This bracket holds a belt drive on a moving aluminium plate, 15 mm thick. Datum: the plate's top is z = 0, the drive's axis is x = 0, the belt's middle is y = 0, and y runs back toward the motor.

The gearbox's flange lies at y 33 with its axis at z 45: pilot 60 mm, four M6 threads on a 70 mm circle at 45°. The pulley's rim starts 18 mm in front of the flange; its 33 mm hub reaches back to the shaft's shoulder, 4 mm in front of the flange. Two idlers, 27 mm long, turn on 12 mm axles at x ±22.5, z -18.5, each clamped from behind by an M6 screw and an 18 mm washer.

The plate is open over x ±43, y -24 to 39. At y 25 it has M8 threads at x ±58 and 6 mm dowels at x ±72, standing 8 mm proud. A fixed flag passes under the bracket at z -35.

Each belt span is set to 950 N and the drive adds up to 900 N. 400 a year.

Pulley and idlers must stay parallel under a belt that pulls them together with 2 × 950 + 900 = 2,800 N at most, so one solid plate carries all three. It is milled from 6061-T6, 16 mm thick, which leaves 2 mm to the pulley's rim.

The belt runs 25 mm in front of the plate's middle: 2,800 × 25 = 70 N m. Across the 72 mm wide tongue that is 70,000 / (72 × 16² / 6) = 23 MPa.

The tongue passes through the plate's opening with 7 mm on each side and ends at z -32.5, 2.5 mm above the flag. Two ears, 18 mm high, stand on the plate out to x ±80 and take the M8 screws. One dowel enters a 6.02 mm reamed hole. The other enters a slot that points at the first, so it squares the mount to the belt without fighting the hole spacing.

The pilot is a 4 mm deep recess at the back, and a 40 mm hole lets the hub through. The gearbox's screw heads are sunk 6.5 mm in the front.

CAD program (CadQuery, mm):

```python
"""Traverse mount. Stands on the carriage plate by two ears, under the gearbox's axis; its tongue carries the idlers.

Here y = 0 is the mount's front face, 17 mm behind the belt's middle; x and z are as in the brief.
"""

import math
import cadquery as cq

CLEAR = {3: 3.4, 4: 4.5, 5: 5.5, 6: 6.6, 8: 9, 10: 11, 12: 13.5}
SINK = {4: 8, 5: 9, 6: 11, 8: 15}
LEAD_IN = 0.3
GUIDE_20 = dict(top=30)
BELT_BACK = 1.5
IDLER_D = 36
IDLER_APART = 22.5
BEARING_BORE = 12
MOUNT_T = 16
PILOT_PLAY = 0.04
PILOT_DEEP = 4
HUB_WAY = 40
GEARBOX_80 = dict(pilot=60, circle=70, screw=6)
BEAM_TOP = 410
PAD_T = 5
ANCHOR_H = 12
PLATE_T = 15
PLATE_TOP = BEAM_TOP + PAD_T + GUIDE_20["top"] + PLATE_T
TRAVERSE_AXIS, TONGUE_W, TRAVERSE_MOUNT_SCREW, TRAVERSE_MOUNT_DOWEL, TRAVERSE_EAR = (235, 45), 72, 58, 72, (80, 18)
DOWEL_D = 6
DOWEL_PLAY = 0.02
DOWEL_SLOT_W, DOWEL_SLOT_TRAVEL = DOWEL_D + 0.05, 1  # of each pair, one dowel stands in a reamed hole and one in a slot

TRAVERSE_LAND = BEAM_TOP + ANCHOR_H - PLATE_TOP
IDLER_Z = TRAVERSE_LAND + BELT_BACK + IDLER_D / 2

(foot, ear), tongue, head, high = TRAVERSE_EAR, TONGUE_W / 2, 44, TRAVERSE_AXIS[1]

# Corners (x, z, radius)
half = [(tongue, IDLER_Z - 14, 6), (tongue, 0, 6), (foot, 0, 0), (foot, ear, 2), (head, ear, 6), (head, high + head, 12)]
corners = half + [(-x, z, radius) for x, z, radius in half[::-1]]

mount = cq.Workplane("XZ").polyline([(x, z) for x, z, _ in corners]).close().extrude(-MOUNT_T)
for x, z, radius in corners:
    if radius:
        mount = mount.edges(cq.selectors.NearestToPointSelector((x, MOUNT_T / 2, z))).fillet(radius)

# The pilot bore from the gearbox's side
back = cq.Workplane("XZ", origin=(0, MOUNT_T, high))
mount = (
    mount.copyWorkplane(back)
    .circle((GEARBOX_80["pilot"] + PILOT_PLAY) / 2)
    .cutBlind(PILOT_DEEP)
    .faces(">Y")
    .edges(cq.selectors.RadiusNthSelector(-1))
    .chamfer(LEAD_IN)
)

# The hub's hole and sunk screws from the pulley's side
front = cq.Workplane("XZ", origin=(0, 0, high))
screw, apart = GEARBOX_80["screw"], GEARBOX_80["circle"] / math.sqrt(2)
mount = (
    mount.copyWorkplane(front)
    .pushPoints([(0, 0)])
    .hole(HUB_WAY)
    .copyWorkplane(front)
    .rarray(apart, apart, 2, 2)
    .cboreHole(CLEAR[screw], SINK[screw], screw + 0.5)
)

# Idler bearings, with their lead-in
mount = (
    mount.copyWorkplane(cq.Workplane("XZ"))
    .pushPoints([(-IDLER_APART, IDLER_Z), (IDLER_APART, IDLER_Z)])
    .cskHole(BEARING_BORE, BEARING_BORE + 2 * LEAD_IN, 90)
)

# Screws and the reamed dowel hole, from under the ears
under = cq.Workplane(cq.Plane((0, MOUNT_T / 2, 0), (1, 0, 0), (0, 0, -1)))
reamed = DOWEL_D + DOWEL_PLAY
mount = (
    mount.copyWorkplane(under)
    .pushPoints([(-TRAVERSE_MOUNT_SCREW, 0), (TRAVERSE_MOUNT_SCREW, 0)])
    .hole(CLEAR[8], ear)
    .copyWorkplane(under)
    .pushPoints([(-TRAVERSE_MOUNT_DOWEL, 0)])
    .cskHole(reamed, reamed + 2 * LEAD_IN, 90, ear)
)

# The second dowel's slot points at the first dowel
slot = cq.Workplane("XY", origin=(TRAVERSE_MOUNT_DOWEL, MOUNT_T / 2, 0))
mouth_w = DOWEL_SLOT_W + 2 * LEAD_IN
mount = (
    mount.copyWorkplane(slot)
    .slot2D(DOWEL_SLOT_TRAVEL + DOWEL_SLOT_W, DOWEL_SLOT_W)
    .cutBlind(ear)
    .copyWorkplane(slot)
    .slot2D(DOWEL_SLOT_TRAVEL + mouth_w, mouth_w)
    .cutBlind(LEAD_IN, taper=45)
)

result = mount
```
